In a micro servo's gear train, this pinion drives the output gear. All sizes are in mm, with z = 0 at its lower end, which rests on the gear below.

It turns freely on a fixed, hardened 1.2 pin, greased, at up to 375 rpm. A separate wheel, 1.2 wide, sits at its foot from z 0 to 1.2 and brings in 79 N mm at stall; it must not slip. The output gear has 30 teeth, module 0.3, 20°, shifted -0.45, and lies 5.7 away from z 1.5 to 4.5. The cover's ceiling is at z 4.8, and some end float must remain under it.

The train's ratio calls for 8 teeth here. Plan for 100,000 a year.

Eight teeth of module 0.3 leave almost no metal round a 1.2 mm pin. Unshifted, the rim would be 0.22 mm. A shift of +0.45 matches the output gear's -0.45, keeps the centres at 5.7 mm and raises the rim to 0.35 mm round a 1.22 mm bore.

The stress there is still an estimated 450 MPa, too much for brass, so it is 42CrMo4 at about 30 HRC. That can be turned and hobbed as sold, with no hardening to distort so thin a part.

The teeth run the full 4.6 mm, which leaves 0.2 mm of float. Over the lowest 1.2 mm they are turned down from 3.22 to 2.70 mm. The wheel slides onto these stubs and drives them by their flanks, so it needs hardly any press, and the bore stays open. The step above is the wheel's shoulder.

CAD program (build123d, mm):

```python
"""Third pinion."""

from math import acos, cos, pi, radians, sin, tan
from typing import NamedTuple
from build123d import *

UPPER_SEAM = 17.2
PIN_D = 1.2


class Gear(NamedTuple):
    teeth: int
    shift: float
    tip_d: float


MODULE = 0.3
PINION = Gear(8, 0.45, 3.22)
FAST_W = 0.7
THIRD_W = 1.2
OUTPUT_W = 3.0
PRESSURE_ANGLE = 20
BACKLASH = 0.015
SEAT_D = 2.7
GEAR_CHAMFER = 0.15
BORE_CHAMFER = 0.08
WHEEL_GAP = 0.3
THRUST_H = 0.2
END_FLOAT = 0.2
RUNNING_PLAY = 0.02
GEAR_BORE = PIN_D + RUNNING_PLAY
FIRST_Z = UPPER_SEAM + THRUST_H
SECOND_Z = FIRST_Z + FAST_W + WHEEL_GAP
THIRD_Z = SECOND_Z + FAST_W + WHEEL_GAP
OUTPUT_Z = THIRD_Z + THIRD_W + WHEEL_GAP
LOBE_CEILING = OUTPUT_Z + OUTPUT_W + WHEEL_GAP
THIRD_PINION_L = LOBE_CEILING - THIRD_Z - END_FLOAT
UP = (Align.CENTER, Align.CENTER, Align.MIN)


def polar(r, angle):
    return r * cos(angle), r * sin(angle)


def gear_outline(gear, tip_d=None):
    """Involute teeth, the first one on +x; tip_d cuts them short."""
    pressure, pitch_r = radians(PRESSURE_ANGLE), MODULE * gear.teeth / 2
    base_r, tip_r = pitch_r * cos(pressure), (tip_d or gear.tip_d) / 2
    root_r = pitch_r + MODULE * (gear.shift - 1.25)
    thickness = MODULE * (pi / 2 + 2 * gear.shift * tan(pressure)) - BACKLASH

    def half_angle(r):
        roll = acos(min(base_r / r, 1))
        return thickness / (2 * pitch_r) + tan(pressure) - pressure - tan(roll) + roll

    foot_r, step = max(base_r, root_r), 2 * pi / gear.teeth
    radii = (foot_r, (foot_r + tip_r) / 2, tip_r)
    with BuildSketch() as outline:
        with BuildLine():
            for k in range(gear.teeth):
                rising = [polar(r, k * step - half_angle(r)) for r in radii]
                falling = [polar(r, k * step + half_angle(r)) for r in radii[::-1]]
                root = [polar(root_r, k * step + a) for a in (half_angle(root_r), step / 2, step - half_angle(root_r))]
                ThreePointArc(*rising)
                ThreePointArc(rising[-1], polar(tip_r, k * step), falling[0])
                ThreePointArc(*falling)
                ThreePointArc(*root)
                if foot_r > root_r:
                    Line(falling[-1], root[0])
                    Line(root[-1], polar(foot_r, (k + 1) * step - half_angle(foot_r)))
        make_face()
    return outline.sketch


length = THIRD_PINION_L
seat_l = THIRD_W
bore = GEAR_BORE

bore_r, seat_r, tip_r = bore / 2, SEAT_D / 2, PINION.tip_d / 2
with BuildPart() as part:
    extrude(gear_outline(PINION), amount=length)
    with BuildSketch(Plane.XZ):
        Polygon((seat_r - GEAR_CHAMFER, 0), (tip_r + 1, 0), (tip_r + 1, seat_l), (seat_r, seat_l), (seat_r, GEAR_CHAMFER), align=None)
    revolve(axis=Axis.Z, mode=Mode.SUBTRACT)
    Cylinder(bore_r, length, align=UP, mode=Mode.SUBTRACT)
    Cone(bore_r + BORE_CHAMFER, bore_r, BORE_CHAMFER, align=UP, mode=Mode.SUBTRACT)

result = part.part
```
